Barrel, valve housing and outlet of a grease pump's piston element, 4,000 a year. Depths run inward from the housing's port face, in mm.
- Port in a plastic housing: plain bore 23 to 7 deep for an O-ring 19.5 × 2, then M22 × 1.5 (core 20.5) to 25. From 28 to 63 deep, grease surrounds the element in a 22 channel.
- Piston 6.01 across, its tip moving from 33.5 to 25.5 deep. Grease must enter with the tip at 33.5 and be shut off after 2 of travel.
- The piston is pushed with 1,000 N, up to 5.5 off its axis.
- Return spring 14.8 inside, 18 outside, seated 25.5 deep; it must stay on when the element is removed.
- Check ball 8, lifting 1.5. Its stop is an M10 × 1 screw with an 11.5 flange and a nose 13.2 long.
- Outlet G1/4, 350 bar. Fitted with a spanner from outside.

All the pressure has to stay in this part, because the housing is plastic. Only the close fit seals the piston, so the bore is honed to 6.02, giving 0.01 of play. It guides the piston over some 33 mm at the end of the stroke, where the off-axis push is worst.

A 3 mm cross hole centred 33 deep is uncovered by 2 mm when the piston is out and closed after 2 mm of travel. A 60° cone at the end of the bore seats the ball on a 6.9 mm circle, and the shoulder for the stop screw lies 2 deep, which gives the 1.5 lift.

The spring's end coil snaps over a 15.5 bead into a 15 groove. The O-ring lies in the thread's relief, 19.7 across, and is squeezed to 1.65. Outside are a 28 collar and a 24 hexagon.

I turn it from 16MnCr5. Barrel and seat are case hardened against wear, while the threads stay soft and tough.

CAD program (FreeCAD, mm):

```python
"""Element body."""

import math

import FreeCAD as App
import Part
from FreeCAD import Vector

PORT_D = 22
LAND_D = 22.8
LAND_L = 4
RELIEF_D = 19.7
RELIEF_Z = -7
G4_D = 13.16
G4_CORE = 11.8
BORE_D, BARREL_D, COLLAR_D, COLLAR_H, ELEMENT_AF, OUTLET_Z = 6.02, 13, 28, 3, 24, 16  # the bore is reamed, and honed after hardening
NOSE_Z, MOUTH_D, INLET_Z, INLET_D, SPRING_Z, THREAD_FROM = -59, 6.6, -33, 3, -25.5, -22
GRIP_D, GRIP_W, BEAD_D, BEAD_L = 15, 2, 15.5, 3.5  # each end coil of the return spring snaps over a bead, so the element is one unit
CHAMBER_D = 9
CHAMBER_Z = -22
VALVE_Z = -23.5
VALVE_ANGLE = 60
OUTLET_FLOOR, OUTLET_TAP, RETAINER_TAP = -2, 15.5, 9
RETAINER_D = 10
VALVE_SLOPE = math.tan(math.radians(VALVE_ANGLE / 2))
VALVE_APEX = VALVE_Z - BORE_D / 2 / VALVE_SLOPE


def turned(*outline):
    """A body of revolution from (radius, z) corners."""
    points = [Vector(r, 0, z) for r, z in outline]
    face = Part.Face(Part.makePolygon(points + points[:1]))
    return face.revolve(Vector(0, 0, 0), Vector(0, 0, 1), 360)


def ring(inner, outer, low, high):
    return turned((inner, low), (outer, low), (outer, high), (inner, high))


def spring_seat(z, way):
    """The lead-in cone and bead before a spring's shoulder at z."""
    return [(GRIP_D / 2 - 0.3, z + way * BEAD_L), (BEAD_D / 2, z + way * (GRIP_W + 0.4)), (BEAD_D / 2, z)]


def outlet_hole(diameter, depth):
    """A round cutter going down from the outlet face."""
    return Part.makeCylinder(diameter / 2, depth, Vector(0, 0, OUTLET_Z), Vector(0, 0, -1))


ELEMENT_OUTLINE = [(BARREL_D / 2 - 1, NOSE_Z), (BARREL_D / 2, NOSE_Z + 1), (BARREL_D / 2, SPRING_Z - BEAD_L), *spring_seat(SPRING_Z, -1),
                   (RELIEF_D / 2, SPRING_Z), (RELIEF_D / 2, THREAD_FROM), (PORT_D / 2, THREAD_FROM + 1.2), (PORT_D / 2, -LAND_L),
                   (LAND_D / 2, -LAND_L), (LAND_D / 2, 0), (COLLAR_D / 2, 0)]
ELEMENT_HEAD = [(COLLAR_D / 2, OUTLET_Z - 1), (ELEMENT_AF / 2 - 0.2, OUTLET_Z)]
VALVE_SEAT = [((z - VALVE_APEX) * VALVE_SLOPE, z) for z in (VALVE_Z, CHAMBER_Z)]

body = turned((MOUTH_D / 2, NOSE_Z), *ELEMENT_OUTLINE, *ELEMENT_HEAD, (CHAMBER_D / 2, OUTLET_Z), (CHAMBER_D / 2, CHAMBER_Z),
              *reversed(VALVE_SEAT), (BORE_D / 2, NOSE_Z + (MOUTH_D - BORE_D) / 2))
body = body.cut(ring(RELIEF_D / 2, COLLAR_D, RELIEF_Z, -LAND_L))
body = body.cut(ring(GRIP_D / 2, COLLAR_D, SPRING_Z - GRIP_W, SPRING_Z))

corner_r = ELEMENT_AF / 2 / math.cos(math.radians(30))
corners = [Vector(corner_r * math.cos(math.radians(a)), corner_r * math.sin(math.radians(a)), COLLAR_H)
           for a in range(30, 390, 60)]
hexagon = Part.Face(Part.makePolygon(corners + corners[:1])).extrude(Vector(0, 0, OUTLET_Z))
body = body.cut(Part.makeCylinder(COLLAR_D, OUTLET_Z, Vector(0, 0, COLLAR_H)).cut(hexagon))

body = body.cut(outlet_hole(G4_D, OUTLET_TAP))  # outlet G1/4, ISO 1179-1
body = body.cut(outlet_hole(G4_CORE, OUTLET_Z - OUTLET_FLOOR))
body = body.cut(outlet_hole(RETAINER_D, OUTLET_Z - OUTLET_FLOOR + RETAINER_TAP))  # M10 x 1
body = body.cut(Part.makeCylinder(INLET_D / 2, COLLAR_D, Vector(0, -COLLAR_D / 2, INLET_Z), Vector(0, 1, 0)))

result = body.removeSplitter()
Part.show(result)
```
